A servo motor turns a heavy robot arm about its vertical axis through one pair of spur gears ahead of the reducer, and this is the gear on the motor. From the motor's flange, its 35 mm shaft has a shoulder at 6 mm and ends at 79, with a 10 mm wide key and an M12 thread in its end; the mating gear has module 3, 72 teeth and a 20° pressure angle, lies between 51 and 76 mm, and its axis is 141 mm away. The motor gives 48 N m, 119 at peak, at 3000 rpm in both directions, in grease, inside a pocket 82 mm across; one per robot, 60 a year.

The centre distance fixes the teeth: 2 × 141 / 3 − 72 = 22. Their tip diameter is 72 mm, which leaves 5 mm all round in the pocket.

The mesh lies far out on the shaft, so the gear has a 44 mm hub that seats on the shoulder. Its teeth then run from 50 to 80 mm and cover the mating gear on both sides. The end stands 1 mm beyond the shaft, so an end washer clamps the gear and not the shaft. The hub is 58 mm across, just under the 58.5 mm root circle, and the hob can run out over it.

Peak tooth force is 119 / 0.033 = 3.6 kN. Over 25 mm of face that is about 140 MPa at the root, low for case-hardened 16MnCr5. Above the keyway 8 mm of metal remains. The bore is ground after hardening, so that the teeth run true.

The model, in FreeCAD:

```python
"""Axis 1 pinion. z = 0 is where the hub meets the teeth, 50 mm from the motor's flange; z points to the shaft's end."""

import math

import FreeCAD as App
import Part
from FreeCAD import Vector

LEAD_IN = 1  # chamfer at the mouth of each seat
KEYWAY = (10, 3.3)  # DIN 6885: width, depth in the hub

MODULE = 3
TEETH = 22
WIDTH = 30
BORE = 35
HUB_D = 58
HUB_LENGTH = 44
BACKLASH = 0.1


def polar(radius, angle):
    return Vector(radius * math.cos(math.radians(angle)), radius * math.sin(math.radians(angle)), 0)


def spun(corners):
    """The half section (radius, z) turned about z."""
    points = [Vector(r, 0, z) for r, z in corners]
    face = Part.Face(Part.makePolygon(points + points[:1]))
    return face.revolve(Vector(0, 0, 0), Vector(0, 0, 1), 360)


def gear_face(m, z):
    """Involute teeth, 20 degrees, with a tooth on +x."""
    pitch, pressure = m * z / 2, math.radians(20)
    base, root, tip = pitch * math.cos(pressure), pitch - 1.25 * m, pitch + m

    def half(r):
        roll = math.acos(min(base / r, 1))
        return math.degrees((math.pi * m / 2 - BACKLASH) / (2 * pitch) + math.tan(pressure) - pressure - math.tan(roll) + roll)

    blend = math.degrees(0.37 * m / root)  # the hob rounds a pinion's roots
    foot = half(root) + blend
    radii = [base + (tip - base) * f for f in (0, 0.1, 0.3, 0.6, 1)]

    def flank(a, side):
        """The edges of one side of a tooth, from the root up."""
        fillet = Part.Arc(*[polar(r, a + side * (half(root) + k * blend))
                            for r, k in ((root, 1), (root + 0.11 * m, 0.42), (base, 0))])
        involute = Part.BSplineCurve()
        involute.interpolate([polar(r, a + side * half(r)) for r in radii])
        return [fillet.toShape(), involute.toShape()]

    edges = []
    for k in range(z):
        a = 360 * k / z
        edges += flank(a, -1)
        edges.append(Part.LineSegment(polar(tip, a - half(tip)), polar(tip, a + half(tip))).toShape())
        edges += flank(a, 1)[::-1]
        edges.append(Part.LineSegment(polar(root, a + foot), polar(root, a + 360 / z - foot)).toShape())
    return Part.Face(Part.Wire(edges))


hub, bore, tip = HUB_D / 2, BORE / 2, MODULE * (TEETH + 2) / 2

# The chamfers of the teeth run on to 1 mm outside the tips
blank = spun([
    (hub - LEAD_IN, -HUB_LENGTH),
    (hub, -HUB_LENGTH + LEAD_IN),
    (hub, 0),
    (tip - LEAD_IN, 0),
    (tip + 1, LEAD_IN + 1),
    (tip + 1, WIDTH - LEAD_IN - 1),
    (tip - LEAD_IN, WIDTH),
    (bore + LEAD_IN, WIDTH),
    (bore, WIDTH - LEAD_IN),
    (bore, -HUB_LENGTH + LEAD_IN),
    (bore + LEAD_IN, -HUB_LENGTH),
])

length = HUB_LENGTH + WIDTH
teeth = gear_face(MODULE, TEETH).extrude(Vector(0, 0, length))
teeth.translate(Vector(0, 0, -HUB_LENGTH))
wheel = blank.common(teeth)

width, depth = KEYWAY
keyway = Part.makeBox(bore + depth, width, length, Vector(0, -width / 2, -HUB_LENGTH))

result = wheel.cut(keyway).removeSplitter()
Part.show(result)
```
